Three inductive sensors in the bed of a linear slide report home and both ends of travel. This part rides under the carriage and switches them. Heights are from the carriage's underside, positions from its middle.
- Fixing: two M3 threads, 6 deep, 12 before and behind the middle and 12 to the front.
- Sensors: upward faces 8 wide, centred 11.5 to the back and 7.6 below the underside. Rated range 2.5 mm on steel.
- Switching edges: 20 before and behind the middle.
- Cable clips under the front half reach up to 10.5 below the underside.
- Guide blocks stand on both sides, front and back: their inner sides are 18 from the middle, and they reach down to 6.5 below the underside.
- It passes at 500 mm/s in grease mist, and carries no load.
- 600 a year.

Steel gives the sensor its full 2.5 mm range. Aluminium would cut that to about 1 mm, too little for a comfortable gap. I use 1 mm DC01, laser-cut, bent twice and zinc-plated against rust.

The foot lies flat on the carriage and takes both screws. The sheet then steps down 5 mm at 45 degrees, so the blade's underside is 6 mm below the carriage and 1.6 mm above the sensors. That is well inside their range and leaves room for tolerances.

Past the bend, the blade is flat from 6.4 to 17 mm behind the centreline. The sensor faces span 7.5 to 15.5, so they are fully covered. The length is 40 mm, with the two laser-cut ends as switching edges. Foot and blade both end 17 mm from the centreline, which leaves 1 mm to the guide blocks. The foot stays high on the front side, with its screw heads well above the cable clips.

The part in build123d (millimetres):

```python
"""Flag. z = 0 is the carriage's underside, and y points to the back; the blade steps down and passes over the sensors."""

import math
from build123d import *

CLEARANCE = {3: 3.4, 4: 4.5, 5: 5.5}
DRILL_POINT = 140
UP = (0, 0, 1)
SIDES = (-1, 1)
AXIS_Z = 40
FLOOR_Z = 7
BOSS_H = 36
SENSOR_H = 7.4
SENSOR_GAP = 1.6
FLAG_L = 40
FLAG_T = 1
FLAG_R = 1
FLAG_HOLE_X = 12
FLAG_HOLE_Y = -12
FLAG_FOOT_Y, FLAG_WEB_Y, FLAG_TIP_Y, FLAG_ANGLE = -17, 1, 17, 45
FLAG_Z = AXIS_Z - BOSS_H / 2
FLAG_H = FLAG_Z - FLOOR_Z - SENSOR_H - SENSOR_GAP
FLAG_HOLES = [(s * FLAG_HOLE_X, FLAG_HOLE_Y, FLAG_Z) for s in SIDES]
HANGING = (Align.CENTER, Align.CENTER, Align.MAX)


def facing(point, out):
    """A place on a face, with z pointing out of it."""
    return Plane(point, z_dir=out).location


def at_z(z, points):
    return [(x, y, z) for x, y, _ in points]


def point_length(d):
    return d / 2 / math.tan(math.radians(DRILL_POINT / 2))


def holes(points, out, d, depth, pointed=False, lead_in=0, above=0):
    """Round holes into the face that looks along out; above also clears what stands over that face."""
    with Locations(*(facing(p, out) for p in points)):
        with Locations((0, 0, above)):
            Cylinder(d / 2, depth + above, align=HANGING, mode=Mode.SUBTRACT)
        if pointed:
            with Locations((0, 0, -depth)):
                Cone(0, d / 2, point_length(d), align=HANGING, mode=Mode.SUBTRACT)
        if lead_in:
            Cone(d / 2, d / 2 + lead_in, lead_in, align=HANGING, mode=Mode.SUBTRACT)


def round_corners(sketch, corners):
    """Rounds the corners (u, v, radius) of a sketch, and their mirror images."""
    for u, v, radius in corners:
        fillet([c for c in sketch.vertices() if abs(abs(c.X) - u) < 1e-3 and abs(c.Y - v) < 1e-3], radius)


t, lean = FLAG_T, math.radians(FLAG_ANGLE)
knee, shift = FLAG_WEB_Y + (FLAG_H - t) / math.tan(lean), t * math.tan(lean / 2)
top, under = [(FLAG_WEB_Y, 0), (knee, t - FLAG_H)], [(knee - shift, -FLAG_H), (FLAG_WEB_Y - shift, -t)]
with BuildPart() as flag:
    with BuildSketch(Plane.YZ) as section:
        Polygon((FLAG_FOOT_Y, 0), *top, (FLAG_TIP_Y, t - FLAG_H), (FLAG_TIP_Y, -FLAG_H), *under, (FLAG_FOOT_Y, -t), align=None)
        round_corners(section, [(*corner, r) for corner, r in zip(top + under, (FLAG_R + t, FLAG_R) * 2)])
    extrude(amount=FLAG_L / 2, both=True)
    holes(at_z(0, FLAG_HOLES), UP, CLEARANCE[3], FLAG_T)

result = flag.part
```
